Four vee rollers guide a drill slide's rail, and each needs a stud that carries it and can shift it by at least 0.3 mm toward the rail to take out play. The roller's inner ring is 8 mm in bore and 8 mm wide, and stands on a 4 mm spacer over a plate. An M5 thread in the plate lies 20 mm to the side of the rail's middle, level with the roller's axis at mid-setting. A push on the drill can load a roller with about 80 N along its axis. The setting must hold while the screw is tightened. Twenty studs a year.

Shifting the roller without a slot calls for an eccentric. The stud's hole lies 0.4 mm off its centre, so turning the stud moves the roller up to 0.4 mm either way. A hexagon lets a spanner hold the setting while the M5 screw is tightened. It is 12 mm across flats, to suit a metric spanner. At 12.5 mm, which the 14 mm head would also allow, a 12 mm spanner doesn't go on, and a 13 mm one is 0.5 mm loose. The corners, 13.9 mm across, lie within the head.

It is turned from stainless 303; then the hole is drilled off centre and the hexagon milled. The shank is 7.97 mm across and 7.9 mm long, 0.1 mm shorter than the ring is wide. The screw therefore clamps the ring between the stud's collar and the spacer, not the stud against the spacer. The collar is 11 mm across, which keeps the larger hexagon 0.5 mm away from the turning roller. With a 5.3 mm hole, the thinnest wall of the shank is 0.9 mm.

CAD program (CadQuery, mm):

```python
"""Roller stud."""

import math
import cadquery as cq

PLAY = 0.03
LEAD = 0.3  # lead-in chamfer
ROLLER_W = 8
ROLLER_THROW = 0.4


def make_roller_stud():
    """Eccentric, with a hexagon: it sets the roller against the rail."""
    seat = (8 - PLAY) / 2
    shoulder, shoulder_lead = 11 / 2, 0.2
    head = 14 / 2
    under_head, top = ROLLER_W + 0.5, ROLLER_W + 5

    hexagon = cq.Workplane("XY").polygon(6, 12 / math.cos(math.pi / 6)).extrude(20)  # for a 12 mm spanner
    bore = cq.Workplane("XY").center(0, ROLLER_THROW).circle(5.3 / 2).extrude(20)

    return (
        cq.Workplane("XZ")
        .polyline([
            (0, 0.1),
            (seat - LEAD, 0.1),
            (seat, 0.1 + LEAD),
            (seat, ROLLER_W),
            (shoulder - shoulder_lead, ROLLER_W),
            (shoulder, ROLLER_W + shoulder_lead),
            (shoulder, under_head),
            (head - LEAD, under_head),
            (head, under_head + LEAD),
            (head, top - LEAD),
            (head - LEAD, top),
            (0, top),
        ])
        .close()
        .revolve(360, (0, 0, 0), (0, 1, 0))
        .intersect(hexagon)
        .cut(bore)
    )


result = make_roller_stud()
```
